A hand ratchet needs a pawl that drives its gear either way and can also be set to neutral. Datum: the pawl's pivot, 53 mm from the gear's axis.

- Gear: 15 symmetric teeth, 63 mm over the tips and 54 mm at the root, 16 mm wide.
- Pivot pin: 12 mm.
- Fork: 18 mm wide, closed 23.5 mm behind the pivot, and about 19 mm high to each side of it.
- Detent: a 13 mm ball on the centre line behind the pivot, 25.5 mm from it in either drive position. It can retreat 3.7 mm, and pushes with 8 to 12 N.

A tooth pushes with 5.7 kN, and the pivot sees about 7 kN. On the return stroke the pawl must click over the teeth. A gloved thumb sets it with 40 N or less, in mud and rain. 50,000 a year.

One V-shaped piece does all three jobs: a tip for each direction, and seats for the ball at the apex. It rocks 32.3° to either side of neutral. The tooth's push passes on the gear's side of the pivot, so load draws the tip in, and the arm is in compression. The idle arm then stands about 12 mm out of the fork, for the thumb.

The 15 mm hub radius leaves 8.8 mm of steel round the hole and clears the tooth tips by 6.5 mm. Behind it, a sloping seat on each side lets the ball press the tip home, yet ride up as a tooth lifts it. Between two crests lies a shallow notch for neutral, with flanks at 24° so that a thumb can push out of it.

I forge it in 42CrMo4, with 3° of draft and rounded edges, and harden it for the tips. The 12.3 mm hole is loose, to tolerate dirt.

The model, in CadQuery:

```python
"""Pawl."""

import cadquery as cq

DRAFT = 3
PAWL_W = 16.5
PAWL_EDGE_R = 1
PAWL_HOLE = 12.3
PAWL_HUB = (-19, 0, 15)  # round the pivot pin, behind the gear
PAWL_ARM = [PAWL_HUB, (-6.5, 16, 6), (-18.5, 22.5, 1.5), (-17.5, 26, 1.5), (-5, 29, 8)]
PAWL_APEX = [(8, 16, 20), (22.5, 4.5, 1.5), (20.5, 0, 3)]  # the ball's slope, crest and shallow neutral notch


def make_pawl_forging():
    half = PAWL_ARM + PAWL_APEX
    corners = [(x, -y, r) for x, y, r in half] + half[-2:0:-1]
    points = [cq.Vector(x, y, 0) for x, y, _ in corners]
    outline = cq.Sketch().face(cq.Wire.makePolygon(points, close=True))
    for x, y, r in corners:
        outline = outline.reset().vertices(cq.selectors.NearestToPointSelector((x, y, 0))).fillet(r)
    return (
        cq.Workplane("XY")
        .placeSketch(outline.reset())
        .extrude(PAWL_W / 2, taper=DRAFT)
        .faces(">Z")
        .edges()
        .fillet(PAWL_EDGE_R)
        .mirror("XY", union=True)
    )


result = make_pawl_forging().faces(">Z").workplane(origin=(0, 0, 0)).hole(PAWL_HOLE)
```
